An electrical cabinet of about 30 kg hangs behind and below a 100 mm square steel beam, its corners rounded to 10 mm, on four rubber mounts, two on each of two straps. Measured down from the beam's underside, the mounts' axes lie at 40 and 210 mm; they are 30 mm across and 20 mm long, with M8 threads 9 mm deep. An M6 earth bolt is needed 170 mm down. The cabinet's centre of mass is some 120 mm behind the strap's rear face, and field work shakes it at up to 3 g. The strap joins the beam's rear face, outdoors in rain; 40 are needed a year.

The strap works as a hanging cantilever, so I weld a flat S355 bar to the beam's rear face and let it reach down. It is 330 mm long and overlaps the beam by 90 mm. The top stops 10 mm short of the beam's upper edge, where the rounded corner begins. Over the leg of a 5 mm fillet that corner falls back only 1.3 mm, so the weld across the top still has its seat. Of the overlap, 80 mm lies on flat steel.

Each strap carries 15 kg at 3 g, or 441 N. With the load 124 mm from the strap's middle, the moment at the upper mount is 55 N m. Beside its 9 mm hole 41 × 8 mm of steel remain, which see 55,000 / 437 = 126 MPa.

The 8 mm also suits the mounts: an M8 × 16 bolt leaves 8 mm of thread in a hole 9 mm deep. A width of 50 mm gives the 30 mm mounts a full seat.

Outline and holes are laser-cut together. Powder coating is masked around the earth hole, because that joint needs bare metal.

The part in CadQuery (millimetres):

```python
"""Cabinet strap, drawn flat: y is the height over the ground, with the beam's underside at y = 740.

ISOLATORS and STRAP_STUD_Z are measured from the cabinet's middle, at CABINET_Z.
"""

import cadquery as cq

CLEAR = {3: 3.4, 4: 4.5, 5: 5.5, 6: 6.6, 8: 9, 10: 11, 12: 13.5, 16: 17.5, 20: 22}  # clearance holes, ISO 273
CABINET_Z = 670
STRAP_W = 50
STRAP_T = 8
STRAP_Z = (500, 830)
ISOLATORS = [(x, z) for x in (-215, 215) for z in (-140, 30)]
STRAP_STUD_Z = -100

result = (
    cq.Workplane("XY", origin=(0, STRAP_Z[0], 0))
    .box(STRAP_W, STRAP_Z[1] - STRAP_Z[0], STRAP_T, centered=(True, False, False))
    .edges("|Z")
    .fillet(8)
    .faces(">Z")
    .workplane(origin=(0, 0, 0))
    .pushPoints([(0, CABINET_Z + z) for x, z in ISOLATORS if x > 0])
    .hole(CLEAR[8])
    .faces(">Z")
    .workplane(origin=(0, 0, 0))
    .pushPoints([(0, CABINET_Z + STRAP_STUD_Z)])
    .hole(CLEAR[6])
)
```
